Each valve must show its type, rating and serial number for as long as it stays on the press, in oil spray and under wiping. Design the blank that carries this marking; 300 a year.

It lies on the flat, painted, as-cast top of the iron housing. Four blind holes, 3 mm across and 7 mm deep, are already there on a 52 × 74 mm rectangle. They take grooved drive rivets, 6 mm long, with 5.2 mm heads. From the middle of that rectangle, the flat runs 43 mm to the housing's end and 60 mm the other way along the 52 mm direction, and 53 mm to each side across it. It carries no load beyond handling.

Nothing loads this piece, so corrosion and legibility decide. I use 1 mm aluminium 5052-H32, which resists oil and damp without paint. The outline is laser cut from sheet, which needs no tool, and the edges are tumbled smooth for the hands that wipe it.

At 70 × 90 mm it stays on the flat all round and leaves a clear field between the rivets for the marking. The 3.6 mm holes give the 3 mm rivets 0.3 mm a side for errors in the drilled pattern, and the 5.2 mm heads still cover them. Hole centres lie 8 and 9 mm from the edges, more than two hole diameters, so the sheet doesn't bulge when the rivets are driven. Through 1 mm of sheet, the rivets reach 5 mm into the 7 mm holes and don't bottom. The corners have a 1 mm radius.

CAD program (FreeCAD, mm):

```python
"""Identification plate."""

import FreeCAD as App
import Part
from FreeCAD import Vector

PLATE_L = 70
PLATE_W = 90
PLATE_T = 1
PLATE_R = 1
PLATE_HOLE = 3.6
RIVETS = (52, 74)


plate = Part.makeBox(
    PLATE_L, PLATE_W, PLATE_T, Vector(-PLATE_L / 2, -PLATE_W / 2, 0)
)
corners = [
    e for e in plate.Edges
    if abs(e.Vertexes[0].Z - e.Vertexes[-1].Z) > PLATE_T / 2
]
plate = plate.makeFillet(PLATE_R, corners)

holes = [
    Part.makeCylinder(
        PLATE_HOLE / 2, PLATE_T + 2, Vector(x * RIVETS[0] / 2, y * RIVETS[1] / 2, -1)
    )
    for x in (-1, 1)
    for y in (-1, 1)
]

result = plate.cut(holes)
Part.show(result)
```
